Two fittings on a transformer need the same seal: the oil level gauge on the conservator, and the tap changer's head on the tank's cover.

Both seats are alike. A round recess, 102 across and 4 deep, surrounds a 62 mm hole. The fitting's spigot, 60 across, goes down the hole, and its flat flange is drawn by four M8 bolts onto the rim outside the recess, metal on metal. The seal lies in the recess and must be squeezed by the time the flange touches.

It meets mineral oil at up to 95 °C and 35 kPa on the inside, and outdoor air down to -10 °C on the outside. It stays squeezed for years and is replaced whenever a fitting comes off. Annual demand is 400 for new transformers.

Because the flange stops on metal, the recess alone sets the squeeze. A flat ring 5 mm thick, pressed into 4 mm, is squeezed by 20% however hard the bolts are tightened.

I choose nitrile rubber, which stands hot mineral oil and stays elastic at -10 °C. The ring is die-cut from 5 mm sheet: it is flat, and a simple cutter makes all of them alike.

The bore is 60, so the spigot centres the ring. Outside it measures 90, which leaves a sealing band 14 mm wide beyond the edge of the 62 mm hole.

The recess is wider than the ring on purpose. Rubber keeps its volume, so the squeezed ring must spread, to √(60² + (90² - 60²) × 5 / 4) = 96 mm if it all goes outward. That still fits within 102. A ring of 96 or more before squeezing would fill the recess too early and hold the flange off its rim.

CAD program (CadQuery, mm):

```python
"""Gauge gasket."""

import cadquery as cq

GASKET_T, GASKET_GAP = 5, 4  # free and squeezed; bolted flanges close on a lip or rim of that height
PAD_GASKET_D = 90
TAP_SPIGOT_D = 60

outside = PAD_GASKET_D
bore = TAP_SPIGOT_D

low = (GASKET_GAP - GASKET_T) / 2

result = (
    cq.Workplane("XY", origin=(0, 0, low))
    .circle(outside / 2)
    .circle(bore / 2)
    .extrude(GASKET_T)
)
```
